When a fitter connects the gas hose to this grill, the inlet elbow must not twist the gas cock behind it. A small holder on the burner's cross beam has to keep the elbow from turning and take the hose's side pull. The elbow's end is a hexagon 27 mm across flats with two flats upright, on a level axis square to the beam's rear face. The hexagon begins 1 mm behind that face and is 19 mm long; a second spanner needs at least 12 mm of it. The beam's face spans 12.5 to 32.5 mm below the axis. The burner, with its elbow, is lowered on to the beam from above. Up to 15 N m may reach the holder. The place is warm and greasy, and 300 are needed each year.

The elbow arrives from above, so the holder is a fork that opens upward. It is a flat plate of 6 mm stainless 304, laser cut and welded to the beam's rear face; it needs no bend.

The slot is 27.4 mm wide, 0.2 mm more than the hexagon on each side. It runs 17.5 mm below the axis, so the hexagon's lower corner, at 15.6 mm, hangs free. The plate is 50 mm wide and 42 mm high and reaches 30 mm below the axis, which gives it 17.5 mm of height on the beam to weld. The 6 mm thickness grips 5 mm of the hexagon and leaves 14 mm for the spanner.

Each prong is 11.3 mm wide. At 15 N m a corner pushes with 960 N, 25 mm above the slot's floor: 24 N m / 128 mm³ = 190 MPa. That is close to yield, so the second spanner must take the rest.

The model, in CadQuery:

```python
"""Inlet fork, drawn where it stands in the grill, with y to the rear and z up.

The elbow's axis lies at x = 624, z = 232.5, and the beam's rear face at y = 850.
"""

import cadquery as cq

PAD = 6
SPIT_X = 474
MAST = 30
BEAM_Y = (770, 850)
BEAM_Z = (200, 220)
BURNER = (SPIT_X, 600, BEAM_Z[1] + MAST)
MANIFOLD_X = 150
INLET_DROP = -17.5
INLET_FLATS = 27

x, z = SPIT_X + MANIFOLD_X, BURNER[2] + INLET_DROP

# takes the spanner's torque and the hose's side pull off the gas cock
fork = (
    cq.Workplane("XZ", origin=(x, BEAM_Y[1], z - 9))
    .rect(50, 42)
    .extrude(-PAD)
    .edges("|Y")
    .fillet(3)
)
slot = cq.Workplane("XY", origin=(x, BEAM_Y[1], z - 17.5)).box(
    INLET_FLATS + 0.4, PAD, 37.5, centered=(True, False, False)
)

result = fork.cut(slot)
```
